- Output gear and spindle of a robot's wrist, which swings a cutting head through 180°. It sits at the arm's end, so mass counts.
- Datum: the lower face of the mating gear, z = 0, with z upward.
- Mating gear: 28 teeth, module 1, 20°, toughened steel, 6 mm wide, on an axis 39 mm away.
- Two 12 × 21 × 5 mm bearings at z = 10 to 15 and 17 to 22, with a spacer between. An M5 screw with a washer clamps their inner rings from above.
- Cutting head: a 30 mm nylon pad that comes up to z = 4.5. Four 2.9 mm thread-forming screws enter it from above, on a 22 mm circle.
- Torque: 2.1 N m, 3.5 at peak.
- Greased, outdoors; 50 a year.

At 39 mm centres the gear has 50 teeth. They carry 2.1 / 0.025 = 84 N, a flank stress of about 370 MPa. Toughened 42CrMo4 bears roughly twice that as sold, so nothing has to be hardened after hobbing.

Solid steel would be heavy, so I keep only what works. A recess from below leaves a rim 2.7 mm thick under the teeth and takes in the pad. Above it stands a 1.5 mm web, cut by four windows into spokes 8.8 mm wide. Each spoke has one 3.2 mm screw hole, so the torque goes from rim to pad without passing through the spindle.

The spindle only guides. It is 14.6 mm across up to the first bearing, which rests on that shoulder, and 12 mm beyond. A 10 mm bore hollows its lower part. It ends 0.1 mm below the upper bearing's face, so the washer clamps the rings and not the spindle.

The model, in CadQuery:

```python
"""Wrist gear. Toughened steel: a rim on four spokes, and a hollow spindle; its hollows are greased against rust.
Heights here are 59 mm more than in the brief: the mating gear's lower face lies at z = 59."""

import math
import cadquery as cq

MODULE = 1
WRIST_TEETH = 50
WRIST_GEAR_Z = (59, 65)
WRIST_WEB = 1.5
WRIST_BEARINGS = (69, 76)
WRIST_SCREW_R = 11
WRIST_FACE = WRIST_GEAR_Z[1] - WRIST_WEB  # the shear's pad reaches into the wrist gear, and is screwed to its spokes
WRIST_BACKLASH = 0.2


def polar(r, degrees, about=(0, 0)):
    return about[0] + r * math.cos(math.radians(degrees)), about[1] + r * math.sin(math.radians(degrees))


def ring(r, count, start=0):
    return [polar(r, start + 360 * k / count) for k in range(count)]


def tooth_flank(module, teeth, backlash=0.1):
    """Points (radius, half angle of the tooth) of a 20 degree involute, from root to tip."""
    pitch, pressure = module * teeth / 2, math.radians(20)
    base, root, tip = pitch * math.cos(pressure), pitch - 1.25 * module, pitch + module
    involute = lambda r: math.sqrt(max(r * r / base**2 - 1, 0)) - math.acos(min(base / r, 1))
    half = (module * math.pi / 2 - backlash) / (2 * pitch) + involute(pitch)
    return [(r, math.degrees(half - involute(r))) for r in (root, (root + tip) / 2, tip)]


def gear(module, teeth, z0, z1, backlash=0.1):
    """A spur gear between two heights, with a tooth on +X."""
    flank = tooth_flank(module, teeth, backlash)
    profile = cq.Workplane("XY", origin=(0, 0, z0))
    for k in range(teeth):
        up, down = ([polar(r, 360 * k / teeth + way * a) for r, a in flank] for way in (-1, 1))
        profile = profile.lineTo(*up[0]) if k else profile.moveTo(*up[0])
        profile = profile.threePointArc(up[1], up[2]).lineTo(*down[2]).threePointArc(down[1], down[0])
    return profile.close().extrude(z1 - z0)


END_THREAD = 10
GEAR_RIM = 2.7
GEAR_CORNER = 3.2


def wedge(apex, spread, outer, z0, z1):
    """A wedge along X, out to a radius, with round corners."""
    s = math.radians(spread)
    side = math.sqrt(outer**2 - (apex * math.sin(s)) ** 2) - apex * math.cos(s)
    return (
        cq.Workplane("XY", origin=(0, 0, z0))
        .moveTo(apex, 0)
        .lineTo(*polar(side, -spread, (apex, 0)))
        .threePointArc((outer, 0), polar(side, spread, (apex, 0)))
        .close()
        .extrude(z1 - z0)
        .edges("|Z")
        .fillet(GEAR_CORNER)
    )


WRIST_END = WRIST_BEARINGS[1] + 4.9
WRIST_RECESS_R = MODULE * (WRIST_TEETH / 2 - 1.25) - GEAR_RIM
WRIST_SPOKES, WRIST_HOLE_D, WRIST_HOLLOW = 4, 3.2, (10, WRIST_BEARINGS[0] + 2)  # the spindle is drilled this wide, up to this height
WRIST_HOLES, WRIST_WINDOW = ring(WRIST_SCREW_R, WRIST_SPOKES, 180 / WRIST_SPOKES), (6.2, 180 / WRIST_SPOKES, WRIST_RECESS_R - 0.3)

d, top = WRIST_HOLLOW

spindle = (
    cq.Workplane("XY", origin=(0, 0, WRIST_FACE))
    .circle(7.3)
    .extrude(WRIST_BEARINGS[0] - WRIST_FACE)
    .faces(">Z")
    .workplane()
    .circle(6)
    .extrude(WRIST_END - WRIST_BEARINGS[0])
    .faces(">Z")
    .edges()
    .chamfer(0.5)
)
recess = cq.Workplane("XY", origin=(0, 0, WRIST_GEAR_Z[0])).circle(WRIST_RECESS_R).extrude(WRIST_FACE - WRIST_GEAR_Z[0])
hollow = (
    cq.Workplane("XZ")
    .polyline([(0, WRIST_FACE), (d / 2, WRIST_FACE), (d / 2, top), (0, top + 0.3 * d)])
    .close()
    .revolve(360, (0, 0, 0), (0, 1, 0))
)

wheel = (
    gear(MODULE, WRIST_TEETH, *WRIST_GEAR_Z, backlash=WRIST_BACKLASH)
    .cut(recess)
    .union(spindle)
    .cut(hollow)
    .faces(">Z")
    .workplane(origin=(0, 0, WRIST_END))
    .hole(5, END_THREAD)
)

window = wedge(*WRIST_WINDOW, *WRIST_GEAR_Z)
for k in range(WRIST_SPOKES):
    wheel = wheel.cut(window.rotate((0, 0, 0), (0, 0, 1), 360 * k / WRIST_SPOKES))

screw_holes = (
    cq.Workplane("XY", origin=(0, 0, WRIST_GEAR_Z[0]))
    .pushPoints(WRIST_HOLES)
    .circle(WRIST_HOLE_D / 2)
    .extrude(WRIST_GEAR_Z[1] - WRIST_GEAR_Z[0])
)

result = wheel.cut(screw_holes)
```
